Two proximity switches tell a water cannon's controller that an axis has reached its end. They need a holder on the swivel's housing. Datum: the swivel's middle line and its worm wheel's mid-plane, on the housing's flat face; z up.

- Housing: M6 threads at x ±21, z -21. Its metal ends at z -30.
- Switches: M8 x 1, each with two nuts 13 mm across flats, at x ±11, z -37, square to the face. The nuts set the gap to the passing bolt heads; sensing range 3 mm.
- A neighbouring plate surrounds the place: stay within x ±31 and below z -11.
- A tug on a switch's cable: 50 N.
- Rain, spray and vibration.
- 200 a year.

The switches have to hang below the housing, 16 mm under the nearest threads, and stay put within a fraction of their 3 mm range. A flat plate does it, and it needs only a laser: no bend, no thread.

It is 60 x 34 mm with 6 mm corners, which leaves 1 mm to the neighbouring plate at each side and above. The switch holes are 8.4 mm, plain, because the nuts clamp from both faces and set the depth. The inner nut's corners reach 7.5 mm from the switch's middle and the housing begins at 7 mm, so this nut goes in with a flat up, 0.5 mm clear, and can't turn once the plate is on: to set the gap, turn the switch in it, then tighten the outer nut. The M6 holes are 6.6 mm. The thinnest edge, under the switches, is 4.8 mm.

I take 6061 at 4.76 mm. A 50 N tug bends the plate between the two rows of holes to about 4 MPa, so strength would allow less; the thickness is for stiffness under the nuts. Powder coating protects it from the spray.

CAD program (build123d, mm):

```python
"""Sensor plate. Y here is the brief's z, up; Z points away from the housing, whose flat face is Z = 0."""

from build123d import *

T5 = 4.76
CLEAR = {3: 3.4, 4: 4.5, 5: 5.5, 6: 6.6, 8: 9, 10: 11, 12: 13, 16: 18}  # clearance holes
SPIGOT_Z = (-43, -31)
SENSOR_X, SENSOR_Z, SENSOR_SCREW = 11, sum(SPIGOT_Z) / 2, (21, -21)


def grid(pattern, middle=(0, 0)):
    return sorted({(middle[0] + i * pattern[0] / 2, middle[1] + j * pattern[1] / 2) for i in (-1, 1) for j in (-1, 1)})


CUT = Mode.SUBTRACT

with BuildPart() as plate:
    with BuildSketch():
        with Locations((0, (SENSOR_SCREW[1] + SENSOR_Z) / 2)):
            RectangleRounded(2 * SENSOR_SCREW[0] + 18, SENSOR_SCREW[1] - SENSOR_Z + 18, 6)
        with Locations(grid((2 * SENSOR_SCREW[0], 0), (0, SENSOR_SCREW[1]))):
            Circle(CLEAR[6] / 2, mode=CUT)
        with Locations(grid((2 * SENSOR_X, 0), (0, SENSOR_Z))):
            Circle(4.2, mode=CUT)
    extrude(amount=T5)

result = plate.part
```
